Between a glass bottle and the sprayer screwed onto it, one part must seal, act as the stop for the thread and keep it from working loose in a moving car. It must also let air into the bottle.

- Bottle lip: 16 mm inside, 21.5 mm outside.
- When tight, the lip ends 1.5 mm below a flat roof.
- It passes through a thread of 22.0 mm bore.
- In its middle runs a wick tube, 8 mm across. A key above and a 9.4 mm collar below leave 4 mm between them. The part travels with the tube and is pushed on over the collar.
- Air arrives in a round hollow in the roof, 15.8 mm across and 0.5 mm deep. The key stands in this hollow, flush with the roof, and its farthest corners reach 6.8 mm from the axis. The air must get into the bottle from there at any angle of the part.
- Contact with water-based fragrance; the bottle is closed many times. 50,000 a year.

Silicone of 45 Shore A bears the fragrance, recovers after each closing and stretches over the collar: from a 7.5 mm bore to 9.4 mm is 25%.

The flange is 2 mm thick when free, so the lip squeezes it by 0.5 mm, a quarter of its height. That takes up unevenness in the glass, and its friction holds the thread. At 21.6 mm across it passes the thread with 0.2 mm a side and still covers the lip.

A hub, 11 mm across, reaches 2 mm further down and fills the space between key and collar. With 0.5 mm of stretch on the tube, it seals there along most of its length.

The air hole is 1.3 mm wide and 6.9 mm from the axis. It lies within the rim of the roof's hollow and inside the bottle's bore, whichever way the gasket is turned. At two angles a corner of the key covers up to 0.6 mm of its width; the other 0.7 mm stays open, so air still gets in. The mould parts at the outer edge, which keeps flash off both sealing faces.

The part in CadQuery (millimetres):

```python
"""Bottle gasket."""

import cadquery as cq

GASKET_D = 21.6
GASKET_T = 2
GASKET_HUB_D = 11
GASKET_HUB_H = 2
GASKET_GRIP = 0.5
GASKET_VENT_R = 6.9
GASKET_VENT_D = 1.3
STUB_D = 8


def half_section(points):
    """A closed outline of (radius, z), to be revolved about Z."""
    return cq.Workplane("XZ").polyline(points).close()


bore, hub, rim, end = (STUB_D - GASKET_GRIP) / 2, GASKET_HUB_D / 2, GASKET_D / 2, -GASKET_T - GASKET_HUB_H
gasket = half_section([
    (bore + 0.3, 0),
    (rim - 0.3, 0),
    (rim, -GASKET_T / 2),
    (rim - 0.1, -GASKET_T),
    (hub, -GASKET_T),
    (hub - 0.3, end),
    (bore, end),
    (bore, -GASKET_T / 2),
]).revolve(360, (0, 0, 0), (0, 1, 0))

# the vent: at any turn it opens into the room under the roof
vent = cq.Workplane("XY").center(0, -GASKET_VENT_R).circle(GASKET_VENT_D / 2).extrude(-GASKET_T)

result = gasket.cut(vent)
```
